- It carries the pivot of a small see-saw lever behind a circuit breaker's front plate, which is 3 mm steel with no hole at this place.
- Measured from the plate's rear face, the lever's middle plane must lie 17 back. The lever is 4 thick, has a 10 mm bore, and needs 0.2 play on each side.
- The lever turns on a separate collared bush, 6.4 long, which an M5 x 16 screw clamps against the boss's end. That end is also the lever's front thrust face.
- Cam and finger push the lever's two ends upward together, so the pivot takes about 44 N across its axis (estimate).
- Indoor air, up to 40 °C.
- Quantity: 500 a year.

- **What it must do:** hold a screw and a thrust face at the right distance from a plate that has no hole.
- **Material and process:** S235 bar, turned and tapped M5 right through. It is welded to the plate and zinc plated with it. Mild steel suits the weld, and no screw head shows in front.
- **Length 14.8:** the lever's middle at 17, less half its 4 mm and 0.2 play.
- **Diameter 14:** the face reaches 2 mm past the lever's 10 mm bore all round, so the lever cannot slip over the boss.
- **Thread:** the screw passes 6.4 of bush and enters 9.6, almost twice its diameter. Its tip stays 5.2 short of the plate, so it clamps the bush and never bottoms.
- **Strength:** 44 N x 17 mm / 265 mm³ is about 3 MPa at the foot, so the load does not set the size.

The part in FreeCAD (millimetres):

```python
"""Interlock boss."""

import FreeCAD as App
import Part
from FreeCAD import Vector

SEESAW_Y = 56
SEESAW_T = 4
SEESAW_PLAY = 0.2
PLATE_Y = 36
PLATE_T = 3
SEESAW_SEAT = SEESAW_Y - SEESAW_T / 2 - SEESAW_PLAY

outside = 14
bore = 5
length = SEESAW_SEAT - PLATE_Y - PLATE_T

sleeve = Part.makeCylinder(outside / 2, length).cut(Part.makeCylinder(bore / 2, length))

result = sleeve
Part.show(result)
```
